Support the right-hand ends of the 30 copper tubes in a bench chiller's air-cooled condenser, and tie the coil to the cabinet; we need 1,500 a year. Measured up from the base and back from the front bulkhead, the tubes lie in three rows 19.1, 46.8 and 74.5 mm back, ten to a row at 32 mm pitch, starting 35 mm up in the outer rows and 51 mm up in the middle one; they are laced at 9.52 mm, expanded to 9.9 mm and then brazed 14 mm outside this part. M4 screws arrive 12 mm outboard of the fin space: at heights of 46, 176 and 306 mm through both the bulkhead and a fan shroud 116.8 mm behind it, and up through the base at 34.8 and 78.8 mm back, to carry about 40 N of coil, fan and shelf. Just behind the bulkhead, the base turns up a lip 2 mm thick and 20 mm high.

The plate has to locate 30 tubes and join three sheets, so I fold it from one piece of 1.2 mm galvanised steel. It goes in bare, because paint would burn so close to the brazing torch.

- Tube holes are 9.85 mm. The 9.52 mm tubes lace through with 0.33 mm of play, then grip when expanded to 9.9 mm.
- Two upright flanges meet the bulkhead and shroud, and a foot meets the base. All are 19 mm high and fold outboard, so the fins keep their full width and the screws stay out of the air stream.
- Eight clinch nuts take the screws from outside. Nobody has to hold a nut beside the tubes.
- The uprights are 300 mm long and the foot 72 mm, so the folds stop short of each other at the corners, and the uprights start 25 mm up, clear of the base's lip.
- At 350 mm tall, the plate keeps 6 mm of sheet above the highest hole.

The model, in build123d:

```python
"""Right end plate.

The origin is on the floor under the middle of the cabinet's front; X runs right, Y back and Z up.
The brief measures from the base's top, at Z = 24, and the bulkhead's back face, at Y = 33.2.
"""

from math import radians, sin
from build123d import *

X, Y, Z = Vector(1, 0, 0), Vector(0, 1, 0), Vector(0, 0, 1)
CUT = Mode.SUBTRACT
BOTH = (-1, 1)
D = 592
FLOOR = 22
T, T_HEAVY = 1.2, 2  # sheet; each inside bend radius is one thickness
NUT_HOLE = 5.4
BULKHEAD_Y = 32
CASE_Y, REAR_Y = BULKHEAD_Y - T, D - T - 0.8  # 0.8 leaves room for the cabinet's powder coat
ROOM_Y0, ROOM_Y1, BASE_Z = BULKHEAD_Y + T, REAR_Y - T, FLOOR + T_HEAVY
AIR_Z = 211
STUD_X = 114
TUBE_HOLE = 9.85
TUBE_PITCH, TUBES, ROWS = 32, 10, 3
FIN_PITCH = 2
FINS = 85
COIL_X, COIL_Y, COIL_W = -5, 80, FINS * FIN_PITCH
SHROUD_Y = 150
SHROUD_Z1 = 374
SHROUD_W = COIL_W + 38
FAN = Vector(COIL_X, SHROUD_Y + T, 180)
FAN_HOLES = 152
CLIP_ARM = 9
FEED_TEE = Vector(-30, 502, 350)
YOKE = 15
ACCUMULATOR = Vector(-22, 553, 302)
ACCUMULATOR_D = 52
EVAPORATOR = Vector(30, 433, 371)
EVAPORATOR_SIZE = (74, 156, 55)
DECK_Z = 276
FOAM = 6
TANK, TANK_SIZE = Vector(17.5, 297, DECK_Z + FOAM), (136, 152, 156)
PUMP = Vector(-26, 290, 126)


def at(point, axis=Z, across=None):
    return Plane(Vector(point), x_dir=across, z_dir=axis).location


def pattern(place, dx, dy, nx=2, ny=2):
    return [place * spot for spot in GridLocations(dx, dy, nx, ny).local_locations]


def behind(screws, grip=2 * T, side=0):
    """The seats of the clinch nuts that take these screws, or those of one side."""
    return [place * at(Z * -grip, -Z) for place in screws if place.position.X * side >= 0]


BULKHEAD_SCREWS = [at((s * 65, BULKHEAD_Y, 35), -Y) for s in BOTH]
REAR_SCREWS = [at((s * 85, REAR_Y, 35), Y) for s in BOTH]
COIL_SCREW_X = [COIL_X + s * (COIL_W / 2 + 12) for s in BOTH]
COIL_FRONT, COIL_REAR = ([at((x, y, z), way) for z in (70, 200, 330) for x in COIL_SCREW_X] for y, way in ((BULKHEAD_Y, -Y), (FAN.Y, Y)))
COIL_FOOT = [at((x, y, FLOOR), -Z) for x in COIL_SCREW_X for y in (68, 112)]
SIDE_FRONT, SIDE_REAR = ([at((s * STUD_X, y, z), way) for s in BOTH for z in (58, 250, top)] for y, way, top in ((CASE_Y, -Y, 345), (D, Y, 440)))
COVER_SCREWS = [at((s * 70, REAR_Y + T, 469), Y) for s in BOTH]
DECK_FRONT, DECK_REAR = ([at((x, y, DECK_Z + 10), Y) for x in (-60, 50)] for y in (FAN.Y + T, REAR_Y))
FAN_SCREWS = pattern(at(FAN + Y * 5, Y), FAN_HOLES, FAN_HOLES)
HOLD_DOWNS = [at((0, TANK.Y + s * (TANK_SIZE[1] / 2 + FOAM), DECK_Z), Z, Y * s) for s in BOTH]
HOLD_DOWN_HOLES = pattern(at((11, 0, T)), 0, 24, 1)
HOLD_DOWN_SCREWS = [place * hole for place in HOLD_DOWNS for hole in HOLD_DOWN_HOLES]
BRACKET_X, VALVE_PLATE = EVAPORATOR.X + EVAPORATOR_SIZE[2] + FOAM + T_HEAVY, FEED_TEE.Y + YOKE
BRACKET_SCREWS = pattern(at((BRACKET_X - 15, EVAPORATOR.Y, DECK_Z - T), -Z, Y), 44, 0, 2, 1)
VALVE_FEET = pattern(at((FEED_TEE.X, VALVE_PLATE + 15, DECK_Z + T_HEAVY)), 96, 0, 2, 1)
ACCUMULATOR_CLIP = at((ACCUMULATOR.X - ACCUMULATOR_D / 2 - FOAM - CLIP_ARM, VALVE_PLATE + T_HEAVY, 340), Y, X)
PUMP_FEET = pattern(at((PUMP.X, PUMP.Y, BASE_Z + T_HEAVY)), 138, 80)
NUTS = {
    "Base": behind(BULKHEAD_SCREWS + REAR_SCREWS, T + T_HEAVY) + behind(PUMP_FEET, 2 * T_HEAVY),
    "Bulkhead": behind(SIDE_FRONT),
    "Rear panel": behind(SIDE_REAR, D - ROOM_Y1) + behind(COVER_SCREWS),
    "Fan shroud": behind(FAN_SCREWS, 5 + T) + behind(DECK_FRONT),
    "Deck": behind(DECK_REAR + HOLD_DOWN_SCREWS) + behind(VALVE_FEET, T + T_HEAVY),
    "Evaporator bracket": behind(BRACKET_SCREWS, T + T_HEAVY),
    "Valve bracket": behind([ACCUMULATOR_CLIP], T_HEAVY),
    **{f"{hand} end plate": behind(COIL_FRONT + COIL_REAR, side=s) + behind(COIL_FOOT, T + T_HEAVY, s) for hand, s in (("Left", -1), ("Right", 1))},
}


def coil(row, k, x=0):
    """The axis of tube k, counted from below, in a row of the staggered condenser."""
    return Vector(x, COIL_Y + (row - 1) * TUBE_PITCH * sin(radians(60)), AIR_Z + (k + row % 2 / 2 - TUBES / 2 + 0.25) * TUBE_PITCH)


COIL_HOLES = [coil(row, k) for row in range(ROWS) for k in range(TUBES)]


def block(xs, ys, zs, mode=Mode.ADD):
    with Locations([tuple(sum(span) / 2 for span in (xs, ys, zs))]):
        Box(*(abs(b - a) for a, b in (xs, ys, zs)), mode=mode)


def holes(places, d):
    with Locations(*places):
        Cylinder(d / 2, 12, mode=CUT)


def tray(w, h, t=T, **flanges):
    """A sheet w x h outside, with flanges (height, length) folded up at the named sides."""
    r = 2 * t
    xs = (-w / 2 + r * ("left" in flanges), w / 2 - r * ("right" in flanges))
    ys = (-h / 2 + r * ("bottom" in flanges), h / 2 - r * ("top" in flanges))
    sides = {"right": (0, w, ys), "top": (90, h, xs), "left": (180, w, ys), "bottom": (270, h, xs)}
    with BuildPart() as sheet:
        block(xs, ys, (0, t))
        for side, (height, length) in flanges.items():
            angle, size, (a, b) = sides[side]
            plane = Plane.XZ.rotated((0, 0, angle))
            with BuildSketch(plane), Locations((size / 2 - r, r)):
                Circle(r)
                Circle(t, mode=CUT)
                Rectangle(r, r, align=(Align.MIN, Align.MAX), mode=Mode.INTERSECT)
            extrude(amount=min(length, b - a) / 2, both=True)
            with BuildSketch(plane), Locations((size / 2, r)):
                Rectangle(t, height - r, align=(Align.MAX, Align.MIN))
            extrude(amount=length / 2, both=True)
    return sheet.part


side = 1
nuts = NUTS["Right end plate"]

depth, height = SHROUD_Y - ROOM_Y0, SHROUD_Z1 - BASE_Z
x, upright = COIL_X + side * COIL_W / 2, ((SHROUD_W - COIL_W) / 2, 300)
with BuildPart() as plate:
    add(at((x, ROOM_Y0 + depth / 2, BASE_Z + height / 2), X * side, Y * side)
        * tray(depth, height, left=upright, right=upright, bottom=(upright[0], 72)))
    holes([at(p + X * x, X) for p in COIL_HOLES], TUBE_HOLE)
    holes(nuts, NUT_HOLE)

result = plate.part
```
